A hand-pushed trolley is held on a vehicle's deck by flat bolts that drop into holes in its tracks. To move one, a fitter loosens its knob, which stays in the trolley's rim, slides the bolt up or down by its edges and clamps it again.

Heights are from the middle of the trolley's rim; the bolt slides on the rim's flat outer face.
- The rim reaches from −25.4 to +25.4 mm.
- An M8 knob screw enters the rim at −14 mm. A fixed 6 mm pin stands out at +16 mm, on the same vertical line.
- The track's web has its top at −63 mm and is 4.8 mm thick, on a beam with a closed top. Its holes are 19 mm in diameter. The track is 31.8 mm wide inside, and its lips end at −55 mm.
- Raised, the bolt must clear end stops whose tops are at −53.5 mm.
- Push: 300 N per bolt, along the track.
- Oil and dirt; 40 a year.

Two vertical slots do all the guiding. The pin's slot is 6.3 mm wide and gives 18 mm of stroke, so the pin stops the bolt at both ends. The knob's slot is 8.4 mm wide, and tightening the knob clamps the bolt at any height. Two points on one line also keep it upright.

Lowered, the tip ends 0.2 mm above the beam, and so enters about 4.6 mm of the web's 4.8 mm. Raised, it clears the end stops by nearly 4 mm.

The tip is 10 mm wide and enters a 19 mm hole easily, even with dirt; the price is about 5 mm of play each way along the track. Above the lips the body widens to 22 mm, to leave metal beside the slots.

It is laser-cut from 6.35 mm S355. At the rim's lower edge 300 N × 40 mm bends a net section of 91 mm³ to about 130 MPa. Tumbling takes off the sharp edges, and zinc resists wear from handling better than paint would.

The model, in OpenSCAD:

```openscad
// Drop bolt.

$fn = 96;

T5 = 4.76;
T6 = 6.35;
DECK = 450;
FRAME_TOP = DECK - T5;
TROLLEY_Z = 513;
BOLT_LIFT = 18;
KNOB_Z = -14;
GUIDE_Z = 16;

tip = FRAME_TOP + 0.2 - TROLLEY_Z;

// An upright slot, its end centres `length` apart.
module slot(length, width) {
    hull()
        for (y = [-length / 2, length / 2])
            translate([0, y]) circle(d = width);
}

module outline() {
    // Narrow tip, running up into the body
    hull() {
        for (x = [-4, 4])
            translate([x, tip + 1]) circle(r = 1);
        translate([-5, tip + 8]) square([10, 6]);
    }
    // Body, with sloping shoulders and a rounded top
    hull() {
        polygon([[-5, tip + 8], [5, tip + 8], [11, tip + 14], [-11, tip + 14]]);
        for (x = [-7, 7])
            translate([x, 21]) circle(r = 4);
    }
}

linear_extrude(height = T6)
    difference() {
        outline();
        for (s = [[KNOB_Z, 8.4], [GUIDE_Z, 6.3]])
            translate([0, s[0] - BOLT_LIFT / 2])
                slot(BOLT_LIFT - 0.3, s[1]);
    }
```
